Behind the water bath of a laboratory tester stands a lift column, and this part encloses its front and both sides; a flat panel closes the back. Measure x from the column's middle, y backward from the front edge of its plates and z from the bench. The column is 728 mm wide and 117 mm deep, and the corners of its level plates are rounded by 3 mm. Each side offers M4 threads at y 12 and 104, at z 128, 374 and 495. The top pair holds a 2 kg lid plate, z 490 to 500, which this part must carry; the column bears all other loads. The floor plate lies at z 90 to 98. Two frame beams 35 mm wide, with their tops at z 90, pass under the front at x ±222. A moving head comes down to z 508. Mains parts are inside, so an M4 earth point is needed; splashes come from the bath. One per tester, 150 a year.

The part is a cover that carries only the 2 kg lid plate, so one sheet will do: 1.52 mm mild steel, laser-cut, bent twice into a U and powder-coated. Steel is cheap and makes a stiff, earthed enclosure round the mains parts. The inside bend radius equals the thickness.

The sides lie against the column at x ±364, with six 4.5 mm holes each for the M4 screws. The front stands 0.5 mm clear of the plates, so it can't keep the sides from seating.

The sheet runs from z 84 to z 503. Below, it hides the floor plate's edge; above, it stands 3 mm over the lid plate and still 5 mm under the lowered head. Two notches, 47 mm wide and 13 mm high, pass the beams with 6 mm to each side. A 4.02 mm hole in the front takes a self-clinching M4 earth stud.

CAD program (build123d, mm):

```python
"""Lift housing. x and z are measured as in the brief; the front edge of the column's plates lies at y = 382 here."""

import math
from build123d import *

UP = (0, 0, 1)
RIGHT = (1, 0, 0)
BACK = (0, 1, 0)
STAND, HANG = (Align.CENTER, Align.CENTER, Align.MIN), (Align.CENTER, Align.CENTER, Align.MAX)
SIDES = (-1, 1)


def grid(xs, ys):
    return [(x, y) for y in ys for x in xs]


GA16 = 1.52
IN_5_16 = 7.94
IN_3_8 = 9.53
IN_3_4 = 19.05
CLEAR = {3: 3.4, 4: 4.5, 5: 5.5, 6: 6.6, 8: 9, 10: 11}
STUD_HOLE = 4.02  # for a self-clinching stud M4
BEAM = 35
BEAM_Z = 55
BEAM_TOP = BEAM_Z + BEAM
BEAM_X = (-545, -222, 222, 545)
BAR_TOP = BEAM_TOP + IN_5_16
LIFT_TRAVEL = 250
HEAD_Z = 508
COLUMN_HALF, COLUMN_FRONT, COLUMN_BACK, COLUMN_Z = 364, 382, 499, 84
HOUSING_FRONT = COLUMN_FRONT - 0.5
COLUMN_SCREW_Y = (394, 486)
GUIDE_SPIGOT = 51
YOKE_Z = 103
YOKE_TOP = YOKE_Z + IN_3_4
GUIDE_TUBE_Z = YOKE_TOP + LIFT_TRAVEL
LOW_BRIDGE_TOP = GUIDE_TUBE_Z + GUIDE_SPIGOT
LOW_BRIDGE_Z = LOW_BRIDGE_TOP - IN_3_4
HIGH_BRIDGE_TOP = HEAD_Z - 8
BACK_SCREW_Z = (BEAM_TOP + IN_5_16 / 2, LOW_BRIDGE_TOP - IN_3_4 / 2, HIGH_BRIDGE_TOP - IN_3_8 / 2)
COLUMN_SCREW_Z = (BAR_TOP + 30, LOW_BRIDGE_Z - 30, BACK_SCREW_Z[2])
HOUSING_EARTH = (-70, 470)


def on_y(points, y):
    return [(x, y, z) for x, z in points]


def on_x(points, x):
    return [(x, y, z) for y, z in points]


def facing(points, way=UP, across=None):
    """Places at the points, with their z along the way."""
    way = Vector(way)
    return [Location(Plane(p, x_dir=across or (BACK if abs(way.X) > 0.9 else RIGHT), z_dir=way)) for p in points]


def block(xs, ys, zs, r=0, mode=Mode.ADD):
    """A block between the limits, its upright edges rounded by r."""
    with BuildSketch(Plane.XY.offset(min(zs))) as outline:
        with Locations((sum(xs) / 2, sum(ys) / 2)):
            RectangleRounded(abs(xs[1] - xs[0]), abs(ys[1] - ys[0]), r) if r else Rectangle(abs(xs[1] - xs[0]), abs(ys[1] - ys[0]))
    extrude(outline.sketch, abs(zs[1] - zs[0]), mode=mode)


def drill(points, way, d, depth, blind=False):
    """Holes from the points, on a face that looks along the way; a blind one ends in the drill's point."""
    with Locations(*facing(points, way)):
        Cylinder(d / 2, depth, align=HANG, mode=Mode.SUBTRACT)
        if blind:
            with Locations(Location((0, 0, -depth), (180, 0, 0))):
                Cone(d / 2, 0, 0.3 * d, align=STAND, mode=Mode.SUBTRACT)


def fold(plane, path, thickness, spans):
    """Bent sheet to the left of a path in the plane, with an inside radius of one thickness.
    spans: from and to along the plane's normal, one pair for all or one for each point."""
    points = [plane.from_local_coords(p) for p in path]
    spans = spans if isinstance(spans, list) else [spans] * len(points)
    along, ways = plane.z_dir, [(b - a).normalized() for a, b in zip(points, points[1:])]
    turns = [0, *(math.atan2(a.cross(b).dot(along), a.dot(b)) for a, b in zip(ways, ways[1:])), 0]
    radii = [thickness * (2 if turn > 0 else 1) for turn in turns]
    backs = [r * math.tan(abs(turn) / 2) for r, turn in zip(radii, turns)]
    solids, ends = [], []
    for k, way in enumerate(ways):
        length = (points[k + 1] - points[k]).length
        pair = [(points[k] + way * s, [a + (b - a) * s / length for a, b in zip(spans[k], spans[k + 1])]) for s in (backs[k], length - backs[k + 1])]
        (a, (a0, a1)), (b, (b0, b1)) = pair
        solids.append(Solid.extrude(Face(Wire.make_polygon([a + along * a0, b + along * b0, b + along * b1, a + along * a1])), along.cross(way) * thickness))
        ends.append(pair)
    for k in range(1, len(ways)):
        if abs(turns[k]) > 1e-6:
            (a, span), (_, other), left = ends[k - 1][1], ends[k][0], along.cross(ways[k - 1])
            low, high = a + along * max(span[0], other[0]), a + along * min(span[1], other[1])
            section, sign = Face(Wire.make_polygon([low, high, high + left * thickness, low + left * thickness])), math.copysign(1, turns[k])
            solids.append(Solid.revolve(section, abs(math.degrees(turns[k])), Axis(a + left * radii[k] * sign, along * sign)))
    add(solids)


def beam_notches(y):
    for x in BEAM_X[1:3]:
        block((x - BEAM / 2 - 6, x + BEAM / 2 + 6), (y - 4, y + 4), (COLUMN_Z - 1, BAR_TOP - 1), mode=Mode.SUBTRACT)


with BuildPart() as housing:
    fold(Plane.XY, [(COLUMN_HALF, COLUMN_BACK), (COLUMN_HALF, HOUSING_FRONT), (-COLUMN_HALF, HOUSING_FRONT), (-COLUMN_HALF, COLUMN_BACK)], GA16, (COLUMN_Z, HIGH_BRIDGE_TOP + 3))
    for side in SIDES:
        drill(on_x(grid(COLUMN_SCREW_Y, COLUMN_SCREW_Z), side * (COLUMN_HALF + GA16)), (side, 0, 0), CLEAR[4], GA16)
    drill(on_y([HOUSING_EARTH], HOUSING_FRONT), BACK, STUD_HOLE, GA16)
    beam_notches(HOUSING_FRONT)

result = housing.part
```
